Carries an encoder's glass disc at up to 3000 rpm. Datum: the plane where the disc's front face rests; z forward, toward the motor.

- Disc: glass (8.5 ppm/K), 64 mm across, 20 mm bore, 1.1 mm thick, lying behind the datum. It is shifted under a camera until it runs true, then bonded.
- Bearings: two of 10 x 19 x 5 mm, at z 3 to 8 and z 10 to 15. The rear one goes on first. Together they must run without play.
- Coupling: face at z 22, with jaws 3 mm long and 4.98 mm apart reaching toward the disc.
- Turn magnet: 8 x 2 mm, in the rear end, read by a board 4.2 mm behind the datum.
- Up to 90 °C.
- 20,000 a year.

Glass bonded to metal wants a metal that grows about as it does. Stainless 420 grows 10.3 ppm/K: over the 20 mm bore and 70 K the difference is only 0.0025 mm.

The disc rests on a 28 mm flange. Its spigot is 19.6 mm, so the disc can be moved 0.2 mm any way while it is centred. An undercut at the spigot's foot lets the glass lie flat. The seat is finish-turned after the journals are ground, in a collet that grips the front one, so it runs square to them.

The journals are ground to two sizes. The rear bearing's is 10.01 mm for its press fit. The rest is 9.98 mm, so the rear bearing passes over it freely and the front one can be bonded there under preload, which takes out the play. A 12.5 mm collar stops the rear inner ring.

Two flats leave a tongue 5 mm wide, which the jaws grip by 0.02 mm. The magnet sits 1 mm deep in an 8.1 mm seat.

The model, in FreeCAD:

```python
"""Encoder spindle. Carries the code disc and the turn magnet. Stainless 420 grows nearly as glass does (10.3 and 8.5 ppm a kelvin); an undercut lets the disc lie flat.

Here z runs backward, away from the motor, and the brief's datum lies at z = 172 (DISC_AT)."""

import FreeCAD as App
import Part
from FreeCAD import Vector

LEAD_IN = 0.5
UNDERCUT_DEEP = 0.25
TAIL_AT = 147
TONGUE_L = 3.5
SLIDER_T = 2.5
SLIDER_FLOAT = 0.5
SLIDER_AT = TAIL_AT + SLIDER_FLOAT
SPINDLE_AT, SPINDLE_D, SPINDLE_TONGUE, SPINDLE_GRIP, SPINDLE_SLIP = SLIDER_AT + SLIDER_T + SLIDER_FLOAT, 10, 5, 0.01, 0.02
SPINDLE_W = 5
SPINDLE_BEARINGS_AT = (157, 169)
SPINDLE_COLLAR_D, DISC_SEAT_D, DISC_SEAT_T, DISC_SPIGOT_D, DISC_SPIGOT_L, SPINDLE_UNDERCUT = 12.5, 28, 2, 19.6, 2, 0.8
DISC_AT = 172
TURN_MAGNET_SEAT_D = 8.1
TURN_MAGNET_SUNK = 1


def profile(points):
    """A half section through (radius, z) corners, to revolve about z."""
    corners = [Vector(r, 0, z) for r, z in points]
    return Part.Face(Part.makePolygon(corners + corners[:1]))


def groove(r, z0, z1):
    return profile([(r, z0), (r + 5, z0), (r + 5, z1), (r, z1)])


def flats(width, end, way):
    """What is milled away beside a tongue of that width across x, which ends at z = end and points along way."""
    z = min(end, end - way * TONGUE_L)
    return [Part.makeBox(15 - width / 2, 2 * SPINDLE_D, TONGUE_L, Vector(x, -SPINDLE_D, z)) for x in (width / 2, -15)]


PRESS_FROM = SPINDLE_BEARINGS_AT[1] - SPINDLE_W - 1
JOURNALS = [(SPINDLE_D - SPINDLE_SLIP, SPINDLE_AT, PRESS_FROM), (SPINDLE_D + SPINDLE_GRIP, PRESS_FROM, SPINDLE_BEARINGS_AT[1])]
JOURNAL_RELIEF = (SPINDLE_D / 2 - UNDERCUT_DEEP, SPINDLE_BEARINGS_AT[1] - SPINDLE_UNDERCUT, SPINDLE_BEARINGS_AT[1])
SPINDLE_HEAD = [(SPINDLE_COLLAR_D / 2, SPINDLE_BEARINGS_AT[1]), (SPINDLE_COLLAR_D / 2, DISC_AT - DISC_SEAT_T), (DISC_SEAT_D / 2, DISC_AT - DISC_SEAT_T), (DISC_SEAT_D / 2, DISC_AT),
                (DISC_SPIGOT_D / 2, DISC_AT), (DISC_SPIGOT_D / 2, DISC_AT + DISC_SPIGOT_L - LEAD_IN), (DISC_SPIGOT_D / 2 - LEAD_IN, DISC_AT + DISC_SPIGOT_L)]
DISC_RELIEF = (DISC_SPIGOT_D / 2 - UNDERCUT_DEEP, DISC_AT, DISC_AT + SPINDLE_UNDERCUT)

(front, _, _), (rear, _, shoulder), end = *JOURNALS, DISC_AT + DISC_SPIGOT_L
p = profile([(0, SPINDLE_AT), (front / 2 - LEAD_IN, SPINDLE_AT), (front / 2, SPINDLE_AT + LEAD_IN), (front / 2, PRESS_FROM - LEAD_IN), (rear / 2, PRESS_FROM),
             (rear / 2, shoulder), *SPINDLE_HEAD, (0, end)]).revolve(Vector(0, 0, 0), Vector(0, 0, 1), 360)
for sizes in (JOURNAL_RELIEF, DISC_RELIEF):
    p = p.cut(groove(*sizes).revolve(Vector(0, 0, 0), Vector(0, 0, 1), 360))
for flat in flats(SPINDLE_TONGUE, SPINDLE_AT, -1):
    p = p.cut(flat)
p = p.cut(Part.makeCylinder(TURN_MAGNET_SEAT_D / 2, TURN_MAGNET_SUNK, Vector(0, 0, end - TURN_MAGNET_SUNK)))

result = p
Part.show(result)
```
